- Holds the M8 gauge cartridge that finds the zero of a robot's base axis; arm reach 2.1 m.
- Datum: the base axis, the downward face of the gearbox flange, and the cartridge's radial line as 0 degrees. Angles run anticlockwise seen from below.
- Cartridge: upright at radius 223 mm, shoulder level with the flange face, 9 mm of thread, feeler pointing down to a notched track 19 mm below.
- Flange: outside radius 212 mm. The gearbox body below it has radius 186 mm.
- Two M10 flange screws are available at radius 199 mm, at 0 and 18 degrees. Two 6 mm pins stand 10 mm proud at the same radius, at −9 and 27 degrees.
- A stop part passes at radius 236 mm; stay inside 235.
- It must return to the same place after removal.
- Dust and spatter. 1,000 a year.

Position is everything here: a shift of 0.1 mm at radius 223 becomes 0.9 mm at 2.1 m reach. Screws in clearance holes cannot promise that, so the two pins locate the plate and the M10 screws only clamp it.

The pin at −9 degrees gets a reamed 6 mm hole. The one at 27 degrees gets a slot 6.02 mm wide and 8 mm long, pointing at the first, so that the pitch tolerance cannot jam the plate. Hole and slot are milled in one set-up.

The body is laser-cut from 12.7 mm S235 plate. That thickness takes the whole 10 mm of pin and the cartridge's 9 mm of thread, and still leaves 6.3 mm over the track. In plan it is a 42 degree arc from radius 190 to 212, at least 2.5 mm clear of the gearbox body, with a nose out to 233 round the cartridge. Paint is kept off the seat, the thread and the pin holes.

The part in OpenSCAD (millimetres):

```openscad
// A1 gauge holder; A1 is the base axis.
//
// It lies as on the robot: z runs up the base axis from the robot's mounting face, the flange's downward face is at z = 234,
// and the cartridge stands at 207 degrees from x, anticlockwise seen from above.

$fn = 96;
eps = 0.01;

CLEARANCE = 11;  // for M10 screws
BODY_R = 186;
FLANGE_R = 212;
FLANGE_Z = 53;  // from the carrier's face
CASE_SCREWS = [199, 20];  // circle radius, count
GAUGE_DOWEL = 6;  // diameter; two locate the holder, by a hole and a slot
DOWEL_LEAD = 0.5;
CARTRIDGE_THREAD = 8;

CARRIER_Z = 181;
A1_GAUGE_R = 223;
A1_GAUGE_ANGLE = 207;

DOG_T = 12.7;
DOG_INNER = BODY_R + 4;
DOG_OUTER = FLANGE_R + 4;

function polar(r, angle) = r * [cos(angle), sin(angle)];

// Places on a bolt circle; start counts pitches from x.
function ring(r, count, start = 0.5) =
    [for (k = [0 : count - 1]) polar(r, (k + start) * 360 / count)];

function unit(v) = v / norm(v);
function left(v) = [-v.y, v.x];

// The arc round corner p = [x, y, radius] between its neighbours a and b.
function corner(a, p, b, steps = 16) =
    let (
        q = [p.x, p.y],
        u = unit(q - [a.x, a.y]),
        v = unit([b.x, b.y] - q),
        turn = atan2(u.x * v.y - u.y * v.x, u * v),
        radius = sign(turn) * p.z,
        centre = q + left(u + v) * radius / (1 + u * v),
        start = atan2(u.y, u.x) - 90
    )
    [for (k = [0 : steps]) centre + polar(radius, start + turn * k / steps)];

// An anticlockwise polygon whose corners [x, y, radius] are rounded.
module rounded(points) {
    n = len(points);
    polygon([for (i = [0 : n - 1])
        each corner(points[(i + n - 1) % n], points[i], points[(i + 1) % n])]);
}

A1_GAUGE_BOLTS = [for (k = [18, 19]) ring(CASE_SCREWS[0], CASE_SCREWS[1])[k]];
A1_DOWELS = [for (k = [0, 2]) ring(CASE_SCREWS[0], CASE_SCREWS[1], -2)[k]];  // midway between the case screws
A1_SLOT_WAY = unit(A1_DOWELS[1] - A1_DOWELS[0]);

// Radius, angle from the cartridge, corner radius
A1_HOLDER = [
    [DOG_INNER, -12, 4],
    [DOG_OUTER - 4, -12, 8],
    [A1_GAUGE_R + 10, -3, 10],
    [A1_GAUGE_R + 10, 4, 10],
    [DOG_OUTER - 4, 30, 8],
    [DOG_INNER, 30, 4],
    [DOG_INNER, 16, 60],
    [DOG_INNER, 2, 60]
];

module holder_profile() {
    difference() {
        rounded([for (c = A1_HOLDER)
            let (p = polar(c[0], 180 - A1_GAUGE_ANGLE + c[1])) [p.x, p.y, c[2]]]);

        // gauge screw holes
        for (p = A1_GAUGE_BOLTS)
            translate(p) circle(d = CLEARANCE);

        // gauge cartridge thread
        translate(polar(A1_GAUGE_R, 180 - A1_GAUGE_ANGLE))
            circle(d = CARTRIDGE_THREAD);

        // dowel hole H7
        translate(A1_DOWELS[0]) circle(d = GAUGE_DOWEL);

        // dowel slot
        hull()
            for (s = [-1, 1])
                translate(A1_DOWELS[1] + A1_SLOT_WAY * s)
                    circle(r = GAUGE_DOWEL / 2 + 0.01);
    }
}

// The sheet's z runs down from the flange's face.
translate([0, 0, CARRIER_Z + FLANGE_Z])
    rotate([0, 180, 0])
        difference() {
            linear_extrude(DOG_T) holder_profile();

            // lead of the dowel hole
            translate([A1_DOWELS[0].x, A1_DOWELS[0].y, DOG_T - DOWEL_LEAD - eps])
                cylinder(
                    h = DOWEL_LEAD + 2 * eps,
                    r1 = GAUGE_DOWEL / 2 - eps,
                    r2 = GAUGE_DOWEL / 2 + DOWEL_LEAD + eps
                );
        }
```
